Job: drive a servo's output gear at stall, with 230 N at the teeth. z = 0 is the pinion's lower end.

The output gear has 34 hardened teeth, module 0.5, profile shift -0.4, between z 0 and 3.9, on an axis 11.25 mm away. The ratio is 34:11. A 2.2 mm thick steel wheel with its underside at z 4.35 brings in 0.70 N m and must be fixed to the pinion. Its own tooth force is 100 N, on the side that adds to the 230.

Both turn on a fixed, hardened 2 mm dowel (m6). The lower end rests on another gear's end face at z 0. A brass bush faces the upper end at z 7.0, and the wheel must not touch that bush.

Speed is up to 196 rpm, in grease, reversing all the time. We build 100,000 servos a year, with one of these in each.

Eleven teeth take the full load far more often than the gear they drive, so they need a hard skin over a tough core: 16MnCr5, turned from bar, hobbed and case-hardened. A profile shift of +0.4 avoids the undercut that a standard 11-tooth gear would have.

The outside is 6.9 mm. The root is 4.65 mm across, which leaves 1.3 mm of steel round the bore. That bore is reamed to 2.03 mm before hardening and runs directly on the dowel, at about 330 N / (2 x 6.25 mm) = 26 MPa between its 0.3 mm lead-ins.

For the wheel, the teeth continue through the upper 2.5 mm, turned down to 6.0 mm. This stub presses into a toothed hole, so one hobbing pass makes both gear and coupling. The step under the wheel sets its height. The stub stands 0.3 mm out of the wheel and takes the thrust. Total length is 6.85 mm, for 0.15 mm of end float.

CAD program (CadQuery, mm):

```python
"""Third pinion, drawn upside down: z = 0 here is its upper end, the stub's, which is at z 6.85 in the brief."""

import math
import cadquery as cq

BREAK = 0.1
SHIFT = 0.4  # of the pinion; the output gear has the same with a minus
MESH_4 = (0.5, 11, 34, -SHIFT)
PRESSURE_ANGLE, ROOT_FILLET = 20, 0.2  # degrees, modules
WHEEL_1_T, WHEEL_2_T, WHEEL_3_T, OUTPUT_T = 1.0, 1.5, 2.2, 3.9
WHEEL_GAP = 0.45
THRUST = 0.3  # a stub stands this far out of its wheel and takes the end thrust
GEAR_1_Z = 24.8
WHEEL_1_Z = GEAR_1_Z + THRUST
WHEEL_2_Z = WHEEL_1_Z + WHEEL_1_T + WHEEL_GAP
GEAR_3_Z = WHEEL_2_Z + WHEEL_2_T + WHEEL_GAP  # the output's teeth start here too
WHEEL_3_Z = GEAR_3_Z + OUTPUT_T + WHEEL_GAP
GEARS_TOP_Z = WHEEL_3_Z + WHEEL_3_T + THRUST
STUB_3 = (6.0, 4.8)
GEAR_BORE = 2.03
BORE_LEADS = (0.15, 0.3, 0.3)  # of the three pinions


def tip_radius(module, teeth, shift):
    return module * (teeth / 2 + 1 + shift)


def pinion_radius(mesh):
    return tip_radius(mesh[0], mesh[1], SHIFT)


def tooth_gaps(module, teeth, shift, height, backlash=0.0):
    """The gaps between involute teeth, one tooth standing on +X."""
    pressure = math.radians(PRESSURE_ANGLE)
    base = module * teeth / 2 * math.cos(pressure)
    root = module * (teeth / 2 - 1.25 + shift)
    outside = tip_radius(module, teeth, shift) + 0.05 * module
    thickness = module * (math.pi / 2 + 2 * shift * math.tan(pressure)) - backlash

    def flank(r, side):
        roll = math.acos(min(base / r, 1))
        half_tooth = thickness / (module * teeth) + (math.tan(pressure) - pressure) - (math.tan(roll) - roll)
        a = side * (math.pi / teeth - half_tooth)
        return r * math.cos(a), r * math.sin(a)

    radii = [base + (outside - base) * f for f in (0, 0.1, 0.3, 0.6, 1)]
    gap = (
        cq.Workplane("XY")
        .moveTo(*flank(root, -1))
        .lineTo(*flank(base, -1))  # below the base circle the flank is radial
        .spline([flank(r, -1) for r in radii[1:]], includeCurrent=True)
        .threePointArc((outside + 0.05 * module, 0), flank(outside, 1))
        .spline([flank(r, 1) for r in radii[-2::-1]], includeCurrent=True)
        .lineTo(*flank(root, 1))
        .threePointArc((root, 0), flank(root, -1))
        .close()
        .extrude(height)
        .edges("|Z")
        .edges("<X")
        .fillet(ROOT_FILLET * module)
        .val()
    )
    return (
        cq.Workplane("XY")
        .polarArray(0, 180 / teeth, 360, teeth)
        .eachpoint(lambda loc: gap.moved(loc))
    )


def pinion_profile(mesh, length, stub_d=None, stub_l=0.0):
    """Half the section of a pinion's blank; the stub is at the bottom."""
    r = pinion_radius(mesh)
    foot = [(stub_d / 2 - BREAK, 0), (stub_d / 2, BREAK), (stub_d / 2, stub_l), (r, stub_l)] if stub_d else [(r - BREAK, 0), (r, BREAK)]
    return [(0, 0), *foot, (r, length - BREAK), (r - BREAK, length), (0, length)]


THIRD_PINION = pinion_profile(MESH_4, GEARS_TOP_Z - GEAR_3_Z, STUB_3[0], WHEEL_3_T + THRUST)
profile = THIRD_PINION
mesh = MESH_4
bore = GEAR_BORE
lead_in = BORE_LEADS[2]

height = max(z for _, z in profile)
result = (
    cq.Workplane("XZ")
    .polyline(profile)
    .close()
    .revolve(360, (0, 0, 0), (0, 1, 0))
    .cut(cq.Workplane("XY").circle(bore / 2).extrude(height))
    .edges("%CIRCLE")
    .edges(cq.selectors.RadiusNthSelector(0))
    .chamfer(lead_in)
    .cut(tooth_gaps(mesh[0], mesh[1], SHIFT, height))
)
```
